- Sits between a fixed glass barrel and a rubber O-ring that turns with the tap's plug, and passes the ring's push to the barrel with little drag.
- Datum: the barrel's lower end face, ground flat between 18.6 and 22.6 mm diameter.
- The plug comes down through it: 17.56 mm across at the datum, tapering 1:10, ending 1.5 mm below. A 12 mm groove follows, then a 17 mm end that the part must slip over.
- The O-ring has a 4 mm cord on a 19 mm mean circle. It works properly with its upper side 3 mm below the datum, and pushes with 10 to 38 N.
- Quarter turns by hand, many times a day; steam at 121 °C; silicone grease nearby.
- Needed: 2,000 a year.

Low drag against ground glass, at 121 °C and without its own lubricant, points to PTFE. A plain ring of this size is quickly faced, turned, bored and parted from PTFE tube, with no mould to pay for.

The thickness is 3 mm, which puts the O-ring where it works. The bore is 17.8 mm: it passes the 17 mm end and runs 0.24 mm clear, on the diameter, of the plug at its widest. It also stays inside the ring's 19 mm contact circle, so the rubber has a face to push on.

The outside is 22 mm, within the barrel's flat. Contact with the glass then runs from 18.6 to 22 mm, about 108 mm², and the highest push of 38 N gives 0.35 MPa, a light load for PTFE. Both faces are plain, so it can be fitted either way up.

The model, in OpenSCAD:

```openscad
// Washer.

$fn = 96;

washer_d = 22;
washer_t = 3;
washer_bore = 17.8;

module washer() {
    linear_extrude(washer_t)
        difference() {
            circle(d = washer_d);
            circle(d = washer_bore);
        }
}

washer();
```
